Fingers turn this piece through 90° to throttle or stop an aquarium siphon, with at most 15 N, and may force it at either end with 45 N; it should show the flow's direction; 200,000 a year. Depths run from the rim of its blind barrel: the bore is 19 mm, narrows 1° a side and ends at 23 mm; two 5 mm ledges under the pipes are 2.8 mm deep, each with a window to 4.9 mm; the mouth between is 20.2 mm wide; a fixed rubber lining from 5.9 mm is 1.2 mm thick with beads 0.4 mm higher; and the 9.3 mm pipe crosses at 13.5 mm. Beside the barrel a stop pad, 2.8 mm deep, reaches 16 mm from the axis, with one face 6 mm to the side of the pipe's axis and the other 1.5 mm upstream of the barrel's.

I make it in acetal, which is stiff, slides well and springs back after a snap. Plug and lever are one moulding.

The plug runs 0.1 mm a side clear of barrel and lining. Only the lining's beads touch its stem, squeezed by 0.3 mm, so the turning effort depends on rubber and not on a tight fit of two hard parts. Port edges are rounded by 0.5 mm and the nose is tapered, so that they ride over the beads.

The ports are 9 mm across. The plug is hollow, cored from both ends with a 2 mm web between, which keeps the wall even and the water in. A bead on the collar catches 0.4 mm behind the two ledges.

The lever is 50.5 mm long, with its arrow pointing downstream when open. A heel and a rib meet the pad's two faces. Forty-five newtons at its 27.5 mm end press the heel with about 12 MPa.

The part in FreeCAD (millimetres):

```python
"""Tap plug, set open. The origin is where the pipe's axis crosses the barrel's, 13.5 mm inside the rim.
Z runs into the barrel and X downstream; the stop pad lies towards -Y."""

from math import radians, tan

import FreeCAD as App
import Part
from FreeCAD import Vector

DRAFT = 1
TAPER = tan(radians(DRAFT))
WALL = 2
LEAD_IN = 0.5
BARREL_D = 23
BARREL_TOP = 11.5
BARREL_RIM = -13.5
BARREL_BORE, PLUG_PLAY = 19, 0.1  # the plug runs clear of the barrel, and touches only the seal's beads
PLUG_BEAD, PLUG_BEAD_AT = 0.5, 2.8
PLUG_PORT, PORT_EDGE_R, NOSE_L = 9, 0.5, 2  # rounded ports and a tapered nose ride over the beads
HOLLOW_D, POCKET_D = 12, 14.8
SEAL_AT, SEAL_WALL = 5.9, 1.2  # the seal lines the barrel from beyond the snap windows to its end
WINDOW_H = 2.1
LEVER_W, LEVER_T, LEVER_TAIL, LEVER_TIP = 12, 3.6, 27.5, 23
TAIL_R, POINT_L, HEAD_D = 4.5, 7, 22
EYE_W, EYE_L, EYE_AT = 3.5, 11, 19
LUG_W, LUG_H, LUG_FROM = 3, 2.8, 12
HEEL_L = 4
BARREL_L = BARREL_TOP - BARREL_RIM
BORE_L = BARREL_L - WALL
PLUG_L = BORE_L - LEAD_IN


def turned(*corners):
    """The outline through corners (x up the barrel from its rim, radius), closed to the axis and revolved."""
    points = [(corners[0][0], 0), *corners, (corners[-1][0], 0)]
    outline = [Vector(0, r, BARREL_RIM + x) for x, r in points]
    face = Part.Face(Part.makePolygon(outline + outline[:1]))
    return face.revolve(Vector(0, 0, BARREL_RIM), Vector(0, 0, 1), 360)


def bore_r(x, less=0):
    """The radius of the barrel's bore at x from its rim."""
    return BARREL_BORE / 2 - x * TAPER - less


def plug_room():
    r = HOLLOW_D / 2
    hollow = turned((SEAL_AT, r - (PLUG_L - SEAL_AT) * TAPER), (PLUG_L, r))
    floor = min(hollow.Faces, key=lambda f: f.CenterOfMass.z)
    return hollow.makeFillet(1, floor.Edges)


room, catch, collar = plug_room(), PLUG_BEAD_AT + 2 * PLUG_PLAY, SEAL_AT - PLUG_PLAY
# A collar with the snap bead, then a step down to the part that turns in the seal
steps = [(0, 0), (catch, 0), (catch, PLUG_BEAD), (catch + PLUG_BEAD, PLUG_BEAD), (PLUG_BEAD_AT + WINDOW_H, 0), (collar, 0),
         (collar, -SEAL_WALL), (PLUG_L - NOSE_L, -SEAL_WALL), (PLUG_L, -SEAL_WALL - LEAD_IN)]

down = Vector(0, 0, -LEVER_T)
outline = [Vector(x, y, BARREL_RIM) for x, y in [
    (-LEVER_TAIL, -LEVER_W / 2), (LEVER_TIP - POINT_L, -LEVER_W / 2), (LEVER_TIP, -LUG_W / 2),
    (LEVER_TIP, LUG_W / 2), (LEVER_TIP - POINT_L, LEVER_W / 2), (-LEVER_TAIL, LEVER_W / 2)]]
lever = Part.Face(Part.makePolygon(outline + outline[:1])).extrude(down)
tail_edges = [e for e in lever.Edges
              if e.BoundBox.XMax < -LEVER_TAIL + 0.1 and e.BoundBox.YLength < 0.1]
lever = lever.makeFillet(TAIL_R, tail_edges)
head = Part.makeCylinder(HEAD_D / 2, LEVER_T, Vector(0, 0, BARREL_RIM - LEVER_T))

eye_r = EYE_W / 2
left, right = -EYE_AT - EYE_L / 2, -EYE_AT + EYE_L / 2
a = Vector(left + eye_r, -eye_r, BARREL_RIM)
b = Vector(right - eye_r, -eye_r, BARREL_RIM)
c = Vector(right - eye_r, eye_r, BARREL_RIM)
d = Vector(left + eye_r, eye_r, BARREL_RIM)
eye = Part.Face(Part.Wire([
    Part.LineSegment(a, b).toShape(),
    Part.Arc(b, Vector(right, 0, BARREL_RIM), c).toShape(),
    Part.LineSegment(c, d).toShape(),
    Part.Arc(d, Vector(left, 0, BARREL_RIM), a).toShape(),
])).extrude(down)
lever = lever.fuse(head).cut(eye)

lug = Part.makeBox(LEVER_TIP - LUG_FROM, LUG_W, LUG_H, Vector(LUG_FROM, -LUG_W / 2, BARREL_RIM))
heel = Part.makeBox(HEEL_L, HEEL_L, LUG_H, Vector(-LUG_FROM - HEEL_L, -LEVER_W / 2, BARREL_RIM))
port = Part.makeCylinder(PLUG_PORT / 2, BARREL_D, Vector(-BARREL_D / 2, 0, 0), Vector(1, 0, 0))
# The collar is cored from the lever's side
pocket = turned((-LEVER_T, POCKET_D / 2), (SEAL_AT - WALL, POCKET_D / 2 - (LEVER_T + SEAL_AT) * TAPER))
pocket = pocket.makeFillet(1, max(pocket.Faces, key=lambda f: f.CenterOfMass.z).Edges)

body = turned(*[(x, bore_r(x, PLUG_PLAY) + rise) for x, rise in steps])
plug = lever.multiFuse([lug, heel, body]).removeSplitter().cut(port)
port_edges = [e for e in plug.Edges
              if isinstance(e.Curve, Part.BSplineCurve) and abs(e.CenterOfMass.z) < PLUG_PORT / 2]
plug = plug.makeFillet(PORT_EDGE_R, port_edges).cut(room).cut(pocket)

result = plug
Part.show(result)
```
